Each side of a robot's upper arm has a cover that must keep grinding dust off the parts behind it, and this gasket seals the joint; with two per arm, 600 are needed a year. Measured from the elbow axis with z up along the arm, the cover's edge is a 67.2 mm radius round the top, with sides that widen to about ±77 mm at z = −185 and then slope in to a flat end at z = −201. Seven M4 screws pass at (±71.6, −180), (±67.3, −96), (±62.3, 0) and (0, 62.2), the arm's rim is about 3.6 mm wide, and the two faces close to 0.4 mm. The cover is a PC-ABS moulding, 22.6 mm deep with 3 mm walls.

The gasket is soft closed-cell EPDM sponge 1 mm thick. Solid NBR sheet 0.5 mm thick would fill the 0.4 mm gap with a fifth of its thickness in squeeze, but only near the screws. That squeeze takes about 3 N per mm of edge, which over the 143 mm between the two lowest screws would bow the cover by 0.2 mm even with its ends held rigidly, twice the 0.1 mm of squeeze, so dust could pass at the lower end. At about a tenth of the force the sponge bows the cover by some 0.1 mm even with its ends free to tilt, and stays squeezed by about half. Sponge can't stop the screws at the 0.4 mm gap as solid NBR does, so the cover's designer is asked for a collar round each screw hole, 7 mm across and 0.4 mm high, that lands on the arm, and the sheet's holes are 7 mm wide to fit over the collars. It is cut flat by laser and needs no tool.

The band follows the cover's edge but starts 0.3 mm inside it, so no rubber shows. It ends 4 mm in, just past the inner side of the arm's rim, so the band is 3.7 mm wide.

The screws stand further in than the band, so the sheet swells to a 10.5 mm disc round each 7 mm hole. That gives 1.75 mm of sponge on the inside and about 1.2 mm toward the edge. On its M4 screws alone the sheet could slip by 1.5 mm and be pinched under a collar, so it has a self-adhesive back and is stuck on the cover, round the collars. The outline is symmetrical, so the same piece fits either side of the arm.

CAD program (FreeCAD, mm):

```python
"""Arm gasket, drawn flat: y runs up the arm from the shoulder axis, and the elbow axis is at y = 300."""

import math
import FreeCAD as App
import Part
from FreeCAD import Vector

UPPER_ARM = 300
WALL = 4
GASKET = 1  # soft closed-cell EPDM sponge with a self-adhesive back, squeezed into a gap of 0.4
COLLAR = 7  # across the cover's collars, which stop the screws at that gap
CLEAR = {2.5: 2.9, 3: 3.4, 4: 4.5, 5: 5.5, 6: 6.6, 8: 9}
ARM_R = 83
ARM_TOP_R = 67.5
ARM_COVER_LOW, ARM_COVER_SIDE, ARM_COVER_FLAT = 99, 115, 35
ARM_SCREW_INSET, ARM_SCREW_ROWS = 5, (120, 204)


def sin(angle):
    return math.sin(math.radians(angle))


def cos(angle):
    return math.cos(math.radians(angle))


def tan(angle):
    return math.tan(math.radians(angle))


def polar(radius, angle, centre=(0, 0)):
    return centre[0] + radius * cos(angle), centre[1] + radius * sin(angle)


def fore_and_aft(spots):
    return [(way * u, v) for u, v in spots for way in (-1, 1)]


def round_end(r, first, last, centre=(0, 0)):
    """Two corners whose fillets make one arc about centre."""
    quarter = (last - first) / 4
    return [(*polar(r / cos(quarter), first + k * quarter, centre), r) for k in (1, 3)]


def legs(outline):
    """For each corner: its point, radius, the ways to both neighbours, and half the angle between them."""
    for before, (u, v, r), after in zip(outline[-1:] + outline[:-1], outline, outline[1:] + outline[:1]):
        point = Vector(u, v, 0)
        back = (Vector(before[0], before[1], 0) - point).normalize()
        on = (Vector(after[0], after[1], 0) - point).normalize()
        yield point, r, back, on, math.degrees(back.getAngle(on)) / 2


def inset(outline, by, least=1):
    moved = []
    for point, r, back, on, half in legs(outline):
        convex = 1 if on.cross(back).z > 0 else -1
        point = point + (back + on).normalize() * (convex * by / sin(half))
        moved.append((point.x, point.y, max(r - convex * by, least)))
    return moved


def arcs(outline):
    """Start, middle and end of each corner's fillet."""
    return [(p + back * (r / tan(half)), p + (back + on).normalize() * (r / sin(half) - r), p + on * (r / tan(half))) for p, r, back, on, half in legs(outline)]


def plate(outline, thick):
    fillets = arcs(outline)
    edges = []
    for (start, middle, end), following in zip(fillets, fillets[1:] + fillets[:1]):
        edges.append(Part.Arc(start, middle, end).toShape())
        if (following[0] - end).Length > 1e-6:
            edges.append(Part.LineSegment(end, following[0]).toShape())
    return Part.Face(Part.Wire(edges)).extrude(Vector(0, 0, thick))


def gasket(outline, spots, size, wide=WALL, thick=GASKET):
    pads = [Part.makeCylinder(CLEAR[size] / 2 + 3, thick, Vector(u, v, 0)) for u, v in spots]
    collars = [Part.makeCylinder(COLLAR / 2, thick, Vector(u, v, 0)) for u, v in spots]
    sheet = plate(outline, thick).cut(plate(inset(outline, wide, 3), thick))
    sheet = sheet.multiFuse(pads)
    sheet = sheet.common(plate(inset(outline, 0.3), thick))
    return sheet.cut(collars).removeSplitter()


ARM_TAPER = math.degrees(math.asin((ARM_R - ARM_TOP_R) / UPPER_ARM))
ELBOW_SPOT = (0, UPPER_ARM)


def arm_half_wide(v):
    return (ARM_R - v * sin(ARM_TAPER)) / cos(ARM_TAPER)


ARM_HEAD = round_end(ARM_TOP_R, ARM_TAPER, 180 - ARM_TAPER, ELBOW_SPOT)
ARM_PAD = [*ARM_HEAD, (-arm_half_wide(ARM_COVER_SIDE), ARM_COVER_SIDE, 6), (-ARM_COVER_FLAT, ARM_COVER_LOW, 10), (ARM_COVER_FLAT, ARM_COVER_LOW, 10), (arm_half_wide(ARM_COVER_SIDE), ARM_COVER_SIDE, 6)]
ARM_COVER = inset(ARM_PAD, 0.3)
ARM_SCREWS = fore_and_aft([(arm_half_wide(v) - ARM_SCREW_INSET - 0.3, v) for v in (*ARM_SCREW_ROWS, UPPER_ARM)]) + [(0, UPPER_ARM + ARM_TOP_R - ARM_SCREW_INSET - 0.3)]


result = gasket(ARM_COVER, ARM_SCREWS, 4)
Part.show(result)
```
